An angle sensor reads a small disc magnet at the end of a motor's hollow shaft. Your part carries that magnet and turns with the shaft, at up to 150 rpm.

Take the shaft's end face as zero, outward positive. The bore is 12.6 mm, the shaft is 17 mm outside, and both edges are broken by 0.3 mm. The magnet is 6 mm across and 2.5 mm thick, magnetised across its diameter. The chip's face is at about 1.7 mm and wants roughly 1 mm of air to the magnet. The magnet's centre should lie within 0.2 mm of the axis.

Fixed screw heads reach in to 1.3 mm, between 7 and 11 mm from the axis. Loads are negligible. The material must leave the magnet's field alone. Quantity: 1,500 a year.

Height and centring decide this part. It is a stepped plug turned from 6061-T6, which is non-magnetic, and left bare.

The plug is 12.54 mm across and 3.4 mm long, so 0.03 mm of glue surrounds it in the bore. A collar of 14.5 mm lands on the shaft's end face, outside the broken edge, and sets the height without a gauge. It is 0.6 mm thick, which leaves about 1.1 mm to the chip and 0.7 mm under the screw heads.

The magnet's pocket is 6.1 mm across and 2.5 mm deep, so the magnet lies flush and has 1.5 mm of metal beneath it. Both clearances together can shift its centre by 0.03 + 0.05 = 0.08 mm, well inside the limit. A 0.3 mm chamfer leads the magnet in.

CAD program (build123d, mm):

```python
"""Magnet holder. Plugs the shaft and centres the sensor magnet. Origin: the middle of its upper face."""

from build123d import *

EDGE = 0.3                      # edge break and lead-in
GLUE = 0.03                     # bond line
SHAFT_BORE = 12.6
HOLDER_D, HOLDER_LIP, HOLDER_H, HOLDER_POCKET = 14.5, 0.6, 4, 6.1
SENSOR_H = 2.5


def half_section(*corners):
    """The section of a turned piece, through (diameter, z) corners; a third number breaks that corner by so much."""
    points = [Vector(c[0] / 2, c[1]) for c in corners]
    outline = []
    for k, (corner, here) in enumerate(zip(corners, points)):
        neighbours = (points[k - 1], points[(k + 1) % len(points)])
        outline += [here + (other - here).normalized() * corner[2] for other in neighbours] if len(corner) > 2 else [here]
    return Plane.XZ * Face(Wire.make_polygon(outline))


plug_d = SHAFT_BORE - 2 * GLUE
with BuildPart() as holder:
    revolve(half_section((0, 0), (HOLDER_D, 0, EDGE), (HOLDER_D, -HOLDER_LIP), (plug_d, -HOLDER_LIP), (plug_d, -HOLDER_H, EDGE), (0, -HOLDER_H)), Axis.Z)
    Hole(HOLDER_POCKET / 2, SENSOR_H)
    chamfer(holder.edges().filter_by(GeomType.CIRCLE).group_by(Axis.Z)[-1].sort_by(SortBy.RADIUS)[0], EDGE)

result = holder.part
```
